Two upright plates, inner faces 70 apart, carry a breaker's spring mechanism on its pole case. This is the left one; 3,000 a year.

Places are (forward of the case's front, above the lower case bolt).

- M6 case bolts: (0, 0), (0, 206), 15 outside the inner face.
- Camshaft bush, 20 mm: (64, 50). Trip shaft's bearing, 19 mm: (92, 212).
- Journals, 10 mm: (92, 92), (50, 172), (91, 156), (98, 136). The third takes an estimated 3.7 kN in an 85 kA fault, to be tested.
- Pole shaft, 20 mm, with welded cranks, already in place: (12, 172). The plate steadies it.
- Cross shaft, 14 mm, passes freely: (37, 15).
- Spring seat's tenon, 23 x 8: 5 to 28 forward, top 24 below datum, pressing down with 480 N.
- Limit switch, 12.4 mm nose: (19, 46).
- Relay bracket: (53, 117), (53, 155).
- Spacers between the plates, each held by an M5 screw: (96, -16), (50, -26), (24, 215).
- Middle pole's crank pin, 8 mm, to be reached from outside with the breaker open: (12, 142).
- Cable ties, each through two holes 8.5 apart, fore and aft: (54, 200), (36, 190), (26, 99).

The cover leaves room to 43 below datum, but beyond 83 forward only to 30. A deck lies 224 above.

The plate is a bearing wall for seven shafts and pins, and their places fix most of it. I make it from 4 mm S355, laser-cut, bent and zinc-plated; at 3,000 a year so large a plate doesn't justify a die. In a fault the third journal presses with 3,700 N / (10 x 4 mm) = 93 MPa, well below the yield of 355.

Two tabs, 24 wide, are bent outward to reach the case bolts. Bending shifts holes a little, so the bearing holes are reamed afterwards in one jig, and the shafts run in line.

The pole shaft can't be threaded through a hole, because its cranks are welded on. Its seat is therefore a slot, 20.1 wide and open to the rear, and the plate slides over the shaft.

The spring seat's tenon stands on the lower edge of its own slot, so no screw carries the spring. A 13 mm square window passes the switch's nose, with M3 threads beside it; M4 threads take the relay's bracket. The lower front corner is stepped to follow the cover.

The model, in build123d:

```python
"""Left frame plate. x = 0 lies midway between the two plates, y runs to the rear and z up.
The case's front is at y = 122, the lower case bolt at z = 66."""

from math import acos, atan2, cos, degrees, dist, radians, sin
from build123d import *

CUT = Mode.SUBTRACT


def polar(centre, r, angle):
    return (centre[0] + r * cos(radians(angle)), centre[1] + r * sin(radians(angle)))


def heading(p, q):
    return degrees(atan2(q[1] - p[1], q[0] - p[0]))


def swung(p, centre, angle):
    return polar(centre, dist(centre, p), heading(centre, p) + angle)


def shifted(p, du, dv):
    return (p[0] + du, p[1] + dv)


def span(middle, size):
    return (middle - size / 2, middle + size / 2)


def wide(size):
    return span(0, size)


def grown(ends, by):
    return (ends[0] - by, ends[1] + by)


def grid(us, vs):
    return [(u, v) for u in us for v in vs]


O = (0, 0)
CASE_FRONT = 122
BOLT_Z = (66, 272)
FRAME_BOLTS = grid(wide(100), BOLT_Z)
DECK_Z = (290, 292)
RELAY_BRACKET_SCREWS = grid((69,), (183, 221))
FRAME_IN, FRAME_T = 35, 4
FRAME_OUT = FRAME_IN + FRAME_T
TRIP_BEARING_D = 19
FRAME_SPACERS = [(26, 50), (72, 40), (98, 281)]
CAMSHAFT = (58, 116)
LEVER_PIVOT = (30, 158)
SPRING_SEAT = (112.5, 42)
SEAT_T = 8
SEAT_TENON = (94, 117)
POLE_SHAFT = (110, 238)
POLE_SHAFT_D = 20
CRANK_R = 30
CRANK_OPEN = polar(POLE_SHAFT, CRANK_R, -90)
TRIP_PIVOT = (72, 238)
PAWL_PIVOT = (31, 222)
CLOSE_SHAFT = (24, 202)
TRIP_SHAFT = (30, 278)
LIMIT_PLUNGER = 3.7
LIMIT_HOLES = [(-11, -5), (11, 5)]
LIMIT_SWITCH = shifted(CAMSHAFT, 45, -LIMIT_PLUNGER)
LIMIT_SCREWS = [shifted(LIMIT_SWITCH, *swung(at, O, 90)) for at in LIMIT_HOLES]
CROSS_SHAFT = (85, 81)
CROSS_D = 14
PLATE_TIES = [(68, 266), (86, 256), (96, 165)]
TIE_HOLES = wide(8.5)
SNUG = 0.02


def oblong(u, v, r=0):
    with BuildSketch() as s:
        with Locations((sum(u) / 2, sum(v) / 2)):
            RectangleRounded(u[1] - u[0], v[1] - v[0], r) if r else Rectangle(u[1] - u[0], v[1] - v[0])
    return s.sketch


def pads(places, w, h, r=0):
    with BuildSketch() as s:
        with Locations(*places):
            RectangleRounded(w, h, r) if r else Rectangle(w, h)
    return s.sketch


def discs(places, d):
    with BuildSketch() as s:
        with Locations(*places):
            Circle(d / 2)
    return s.sketch


def outline(*corners):
    """A polygon; a third number rounds that corner."""
    with BuildSketch() as s:
        Polygon(*[c[:2] for c in corners], align=None)
        for u, v, r in (c for c in corners if len(c) > 2):
            fillet(s.vertices().sort_by_distance((u, v, 0))[0], r)
    return s.sketch


def lever(*eyes):
    """Round eyes (place, radius), each joined to the next by tangents."""
    with BuildSketch() as s:
        for (p, r), (q, t) in zip(eyes, eyes[1:]):
            way, flank = heading(p, q), degrees(acos((r - t) / dist(p, q)))
            with BuildLine():
                ThreePointArc(polar(p, r, way + flank), polar(p, r, way + 180), polar(p, r, way - flank))
                Line(polar(p, r, way - flank), polar(q, t, way - flank))
                ThreePointArc(polar(q, t, way - flank), polar(q, t, way), polar(q, t, way + flank))
                Line(polar(q, t, way + flank), polar(p, r, way + flank))
            make_face()
    return s.sketch


def slot(p, q, width):
    return lever((p, width / 2), (q, width / 2))


def folded(t, r, *path):
    """The section of sheet t thick, bent with inside radius r along its middle line."""
    ways = [heading(p, q) for p, q in zip(path, path[1:])]
    left, right = [], []
    for p, before, after in zip(path, [ways[0], *ways], [*ways, ways[-1]]):
        turn = (after - before + 180) % 360 - 180
        for edge, side in ((left, 1), (right, -1)):
            corner = polar(p, t / 2 / cos(radians(turn / 2)), before + turn / 2 + 90 * side)
            edge.append((*corner, r if turn * side > 0 else r + t) if abs(turn) > 0.01 else corner)
    return outline(*right, *left[::-1])


def prism(axis, sketch, ends, mode=Mode.ADD, draft=0):
    """Extrudes a sketch in (y, z), (x, z) or (x, y) along the third axis; draft narrows it toward the second end."""
    way = Vector(*(float(axis == a) for a in "xyz"))
    plane = {"x": Plane.YZ, "y": Plane.XZ, "z": Plane.XY}[axis]
    run = way * (ends[1] - ends[0])
    faces = [f if f.normal_at().dot(run) > 0 else -f for f in (Pos(way * ends[0]) * (plane * sketch)).faces()]
    extrude(faces, amount=run.length, taper=draft, mode=mode)


def block(x, y, z, mode=Mode.ADD):
    prism("z", oblong(x, y), z, mode)


def drill(axis, places, d, ends=wide(1000)):
    prism(axis, discs(places, d), ends, CUT)


def frame_plate(side):
    x, y = side * (FRAME_IN + FRAME_T / 2), CASE_FRONT - FRAME_T / 2
    rear, relief = CASE_FRONT - 2, CASE_FRONT - 12
    shape = outline((16, 39, 5), (40, 39, 2), (40, 24, 3), (rear + 1.5, 24), (rear + 1.5, 215), (rear, 215), (rear, DECK_Z[0]), (16, DECK_Z[0], 8))
    shape -= pads(grid((relief + 10,), BOLT_Z[1:]), 20, 44) + slot(POLE_SHAFT, shifted(POLE_SHAFT, 20, 0), POLE_SHAFT_D + 0.1)
    prism("x", shape, span(x, FRAME_T))
    block(span(x, FRAME_T), (relief, CASE_FRONT), span(BOLT_Z[0], 32), CUT)
    for z in BOLT_Z:
        prism("z", folded(FRAME_T, 4, (x, relief - 1), (x, y), (side * 60, y)), span(z, 24))
    drill("y", FRAME_BOLTS, 6.6)
    drill("x", [CAMSHAFT], 20)
    drill("x", [CROSS_SHAFT], CROSS_D + 1)
    drill("x", [LEVER_PIVOT, TRIP_PIVOT, PAWL_PIVOT, CLOSE_SHAFT, CRANK_OPEN], 10)
    drill("x", [TRIP_SHAFT], TRIP_BEARING_D - SNUG / 2)
    block(span(x, FRAME_T), grown(SEAT_TENON, 0.1), (SPRING_SEAT[1] - SEAT_T, SPRING_SEAT[1] + 0.5), CUT)
    drill("x", FRAME_SPACERS, 5.5)


with BuildPart() as p:
    frame_plate(-1)
    drill("x", RELAY_BRACKET_SCREWS, 4)
    drill("x", LIMIT_SCREWS, 3)
    prism("x", pads([LIMIT_SWITCH], 13, 13, 1), (-FRAME_OUT, -FRAME_IN), CUT)
    drill("x", [shifted(at, dy, 0) for at in PLATE_TIES for dy in TIE_HOLES], 4.5)

result = p.part
```
